A toy robot's arm swings on a two-part bar that clasps a plate at each end; this is the visible front part. Its datum is the upper pivot, with the lower one 28.4 mm below. The rear part brings a 2.5 mm peg at each pivot, with a 3.4 mm shoulder that ends at the front part's back face. The plates between the parts are 2 mm thick and need a 2.6 mm gap to turn freely. A 2.3 mm tapping screw comes from behind, midway between the pivots, and its tip ends 4.7 mm in front of the rear part's face. The arm carries a fender and wheel of about 12 g and has to survive falls from 850 mm. With two arms a toy, we need 200,000 a year.

One screw has to hold the bar together without pinching the plates. So a boss, 4.6 mm across and 2.6 mm high, stands on the back at mid-length and meets the rear part: the screw pulls against the boss, and the gap stays 2.6 mm however hard it is driven. The thread gets about 4 mm of ABS, since its pilot runs on through the bar.

The bar is 6 mm wide and 2.7 mm thick with round ends. At the pivots, 2.7 mm holes take the rear part's pegs, so knocks on the arm go through the pegs and not through the screw alone. The front has a recess 0.7 mm deep, which thins the section over the boss, and the screw's tip ends 0.6 mm below the face; its edge is chamfered 0.4 mm. All of it comes out of a mould that opens straight.

The model, in FreeCAD:

```python
"""Arm bar."""

from math import radians, tan

import FreeCAD as App
import Part
from FreeCAD import Vector

RIB_DRAFT = 0.6
PLAY = 0.2  # on the diameter of a running fit
LEAD = 0.3  # lead-in chamfers
PEG = 2.5
PILOT = 1.85
BOSS = 4.6

ARM = 28.4
BAR_W = 6
BAR_Y = (5, 7.7)
BAR_BACK_Y = (10.3, 13)

Y = Vector(0, 1, 0)


def slot(y, a, b, width):
    """A round-ended outline about the line from z = a down to z = b."""
    r = width / 2
    edges = [
        Part.Arc(Vector(r, y, a), Vector(0, y, a + r), Vector(-r, y, a)).toShape(),
        Part.LineSegment(Vector(-r, y, a), Vector(-r, y, b)).toShape(),
        Part.Arc(Vector(-r, y, b), Vector(0, y, b - r), Vector(r, y, b)).toShape(),
        Part.LineSegment(Vector(r, y, b), Vector(r, y, a)).toShape(),
    ]
    return Part.Face(Part.Wire(edges))


def pilot(mouth, end, z):
    """The cored hole in which a screw cuts its thread."""
    depth = mouth - end
    tip = PILOT / 2 - depth * tan(radians(RIB_DRAFT))
    lead = Part.makeCone(PILOT / 2 + LEAD, PILOT / 2, LEAD, Vector(0, mouth, z), -Y)
    core = Part.makeCone(PILOT / 2, tip, depth - LEAD, Vector(0, mouth - LEAD, z), -Y)
    return lead.fuse(core)


front, back = BAR_Y

arm = slot(front, 0, -ARM, BAR_W).extrude(Y * (back - front))
arm = arm.makeChamfer(0.4, [e for e in arm.Edges if abs(e.CenterOfMass.y - front) < 1e-4])
arm = arm.cut(slot(front, -1, 1 - ARM, BAR_W - 2.6).extrude(Y * 0.7))

boss = Part.makeCylinder(BOSS / 2, BAR_BACK_Y[0] - back, Vector(0, back, -ARM / 2), Y)
arm = arm.fuse(boss).removeSplitter()

for z in (0, -ARM):
    arm = arm.cut(Part.makeCylinder((PEG + PLAY) / 2, back - front, Vector(0, front, z), Y))
arm = arm.cut(pilot(BAR_BACK_Y[0], front, -ARM / 2))

result = arm.removeSplitter()
Part.show(result)
```
